A drone's motor drives two folding blades through this hub, which sits on the flat top of the motor and is centred by a round head 20 mm across and 3 mm high. From the rotor axis, four M4 screws go down into the motor at x = ±13, y = ±10 mm, and the blades hinge at x = ±35 mm on bolts with an 8 mm shoulder, 16 mm long, and an M6 end with a nut below, which sits in a 16 mm hole through the motor's top under each hinge. Each root is 26 mm wide, rounded at its end and 6.8 mm thick, lies between two 1 mm washers and is covered by a 3 mm cap plate that also holds the bolts; it must fold 90° either way and stop there. At 3,100 rpm each blade pulls outward with about 1.6 kN, with 180 N of lift and 9 N m in all, outdoors, and we need 200 hubs a year.

The outward pull of the blades decides this part. Each bolt's shoulder sinks 4 mm into the hub, so hub and cap share the pull and the bolt is held at both ends. Half of 1.6 kN on 8 × 4 mm is 25 MPa, which is low for 7075-T6. Below the shoulder the hole narrows to 6.6 mm, and the remaining 2 mm is clamped by the nut.

The ears are 6 mm thick and 32 mm wide. A middle block rises to 15 mm, which leaves 9 mm for a root and two washers that need 8.8, so the blades swing freely when the cap is tight.

The block ends 21.9 mm from the axis. A folded root's flank lies at 22 mm, so the block stops the blade just past 90° without extra pins.

The hub is milled with bore, screw holes and bolt seats in one set-up, which keeps both hinges true to the axis.

The part in FreeCAD (millimetres):

```python
"""Prop hub. The block in the middle stops the blades when they are folded. Ear and cap both bear on a blade bolt's shoulder."""

import FreeCAD as App
import Part
from FreeCAD import Vector

CLEAR = {3: 3.4, 4: 4.5, 5: 5.5, 6: 6.6}  # clearance holes by screw size
SHAFT_HEAD_D = 20
HINGE_X = 35
HUB_W = 32
EAR_T = 6
ROOT_W = 26
ROOT_T = 6.8
ROOT_PLAY = 0.2
PIVOT_D = 8
SHIM_T = 1
PIVOT_SINK = 4
HUB_H, BLOCK_X = EAR_T + ROOT_T + ROOT_PLAY + 2 * SHIM_T, HINGE_X - ROOT_W / 2 - 0.1
HUB_SCREWS = [(x, y) for x in (-13, 13) for y in (-10, 10)]


def posts(d, centres, z, length):
    """Round bosses or holes from the level z upwards."""
    return Part.makeCompound([Part.makeCylinder(d / 2, length, Vector(x, y, z)) for x, y in centres])


HINGES = [(HINGE_X, 0), (-HINGE_X, 0)]


def hub_outline():
    r = HUB_W / 2
    a, b = Vector(-HINGE_X, -r, 0), Vector(HINGE_X, -r, 0)
    c, d = Vector(HINGE_X, r, 0), Vector(-HINGE_X, r, 0)
    edges = [
        Part.LineSegment(a, b).toShape(),
        Part.Arc(b, Vector(HINGE_X + r, 0, 0), c).toShape(),
        Part.LineSegment(c, d).toShape(),
        Part.Arc(d, Vector(-HINGE_X - r, 0, 0), a).toShape(),
    ]
    return Part.Face(Part.Wire(edges))


part = hub_outline().extrude(Vector(0, 0, EAR_T))
part = part.fuse(Part.makeBox(2 * BLOCK_X, HUB_W, HUB_H, Vector(-BLOCK_X, -HUB_W / 2, 0))).removeSplitter()
part = part.cut(posts(SHAFT_HEAD_D, [(0, 0)], 0, HUB_H))
part = part.cut(posts(CLEAR[4], HUB_SCREWS, 0, HUB_H))
part = part.cut(posts(CLEAR[6], HINGES, 0, EAR_T))
part = part.cut(posts(PIVOT_D, HINGES, EAR_T - PIVOT_SINK, PIVOT_SINK))

result = part.removeSplitter()
Part.show(result)
```
